A robot's wrist slides off its forearm as a unit. This part passes the drive from a long hollow shaft to the wrist's own shaft, and lets the two part.

- Datum: the end face of the wrist's shaft; positive toward the long shaft.
- The wrist's shaft carries a 20° involute spline of module 1 with 21 teeth, 23 mm over the tips, from -16 to 0.
- The long shaft is a steel tube, ground to 24.97 mm outside with a 21.02 mm bore. It starts at +2 and never needs to come out.
- A separate 12 mm shaft turns inside both.
- Torque is up to 3 N m at 4,800 rpm, in both directions.
- Heat moves the wrist's shaft endwise by up to 1 mm.
- The joint is made blind. 100 a year.

One end must never move and the other must slide, so the two ends get different joints. The sleeve is turned from 42CrMo4, 32 mm outside and 34 mm long, then broached and ground.

On the tube it is shrunk: an 18 mm seat bored to 24.93 mm has 0.04 mm of interference. That gives about 33 MPa, which at a friction of 0.12 holds some 70 N m. No key has to be cut into the thin tube.

On the wrist's side is an internal spline with a 19 mm bore, which clears the inner shaft. About 12 mm of tooth stays engaged. The tube ends against the teeth, so the 2 mm before the wrist's shaft stays free for heat growth. A cone at the mouth guides the unseen spline in. The seat is wider than the tooth roots, so the broach can pass right through.

The model, in FreeCAD:

```python
"""J5 coupling. The end face of the wrist's shaft, here called the stub, lies at z = 126, and +z runs toward the long shaft."""

import math
import FreeCAD as App
import Part
from FreeCAD import Vector

BOND = 0.03
LEAD = 0.5
SHRINK = 0.04
MODULE, TEETH, START, END = 1, 21, 110, 126  # the teeth run from start to end along the gear's own axis
SHAFT_TUBE_D = 25
J5_COUPLING_D = 32
COUPLING_GRIP = 18
COUPLING_GAP = 2
Z = Vector(0, 0, 1)


def polar(r, angle, z):
    return Vector(r * math.cos(math.radians(angle)), r * math.sin(math.radians(angle)), z)


def turned(profile):
    """A closed profile of (diameter, station), revolved about the z axis."""
    points = [Vector(d / 2, 0, t) for d, t in profile]
    return Part.Face(Part.makePolygon(points + points[:1])).revolve(Vector(), Z, 360)


def tooth_gap(start, end):
    """The gap between two 20 degree involute teeth; a tooth stands on +x."""
    pitch_r = MODULE * TEETH / 2
    base, root, out = pitch_r * math.cos(math.radians(20)), pitch_r - 1.25 * MODULE, pitch_r + MODULE + 0.2
    low = max(base, root)

    def involute(a):
        return math.tan(a) - a

    def half(r):
        return math.degrees(math.pi * MODULE / 2 / (2 * pitch_r) - involute(math.radians(20)) + involute(math.acos(min(base / r, 1))))

    def point(r, side):
        return polar(r, 180 / TEETH + side * half(r), start)

    def flank(side):
        return Part.Arc(point(low, side), point((low + out) / 2, side), point(out, side)).toShape()

    edges = [
        Part.makeLine(point(root, -1), point(low, -1)),
        flank(-1),
        Part.Arc(point(out, -1), point(out, 0), point(out, 1)).toShape() if half(out) == 0 else
        Part.Arc(point(out, -1), polar(out, 180 / TEETH, start), point(out, 1)).toShape(),
        flank(1),
        Part.makeLine(point(low, 1), point(root, 1)),
        Part.makeLine(point(root, 1), point(root, -1)),
    ] if False else [
        Part.makeLine(point(root, -1), point(low, -1)),
        flank(-1),
        Part.Arc(point(out, -1), polar(out, 180 / TEETH, start), point(out, 1)).toShape(),
        flank(1),
        Part.makeLine(point(low, 1), point(root, 1)),
        Part.makeLine(point(root, 1), point(root, -1)),
    ]
    return Part.Face(Part.Wire(edges)).extrude(Vector(0, 0, end - start))


TUBE_SEAT = SHAFT_TUBE_D - BOND
J5_GEAR_BORE = TUBE_SEAT - SHRINK
TIP_D = MODULE * (TEETH + 2)
SPLINE_BORE = MODULE * (TEETH - 2)


def coupling_blank(d, seat):
    """A cone at its mouth finds the stub; the long shaft is shrunk in behind the teeth, and ends on them."""
    mouth, floor = START + COUPLING_GAP, END + COUPLING_GAP
    top = floor + COUPLING_GRIP
    return turned([
        (d - 2 * LEAD, mouth), (d, mouth + LEAD),
        (d, top - LEAD), (d - 2 * LEAD, top),
        (seat + 2 * LEAD, top), (seat, top - LEAD),
        (seat, floor),
        (SPLINE_BORE + 2 * LEAD, floor), (SPLINE_BORE, floor - LEAD),
        (SPLINE_BORE, mouth + MODULE + 0.5),
        (TIP_D + 1, mouth),
    ])


def broached():
    """What the broach takes out of a coupling: the stub's spline without its backlash, and with room over the tips."""
    end = END + COUPLING_GAP
    room = Part.makeCylinder(TIP_D / 2 + 0.1, end - START, Vector(0, 0, START))
    room.rotate(Vector(), Z, 180 / TEETH)  # the cylinder's seam lies in a gap
    gap = tooth_gap(START, end)
    return room.cut([gap.rotated(Vector(), Z, i * 360 / TEETH) for i in range(TEETH)])


coupling = coupling_blank(J5_COUPLING_D, J5_GEAR_BORE).cut(broached())

result = coupling.removeSplitter()
Part.show(result)
```
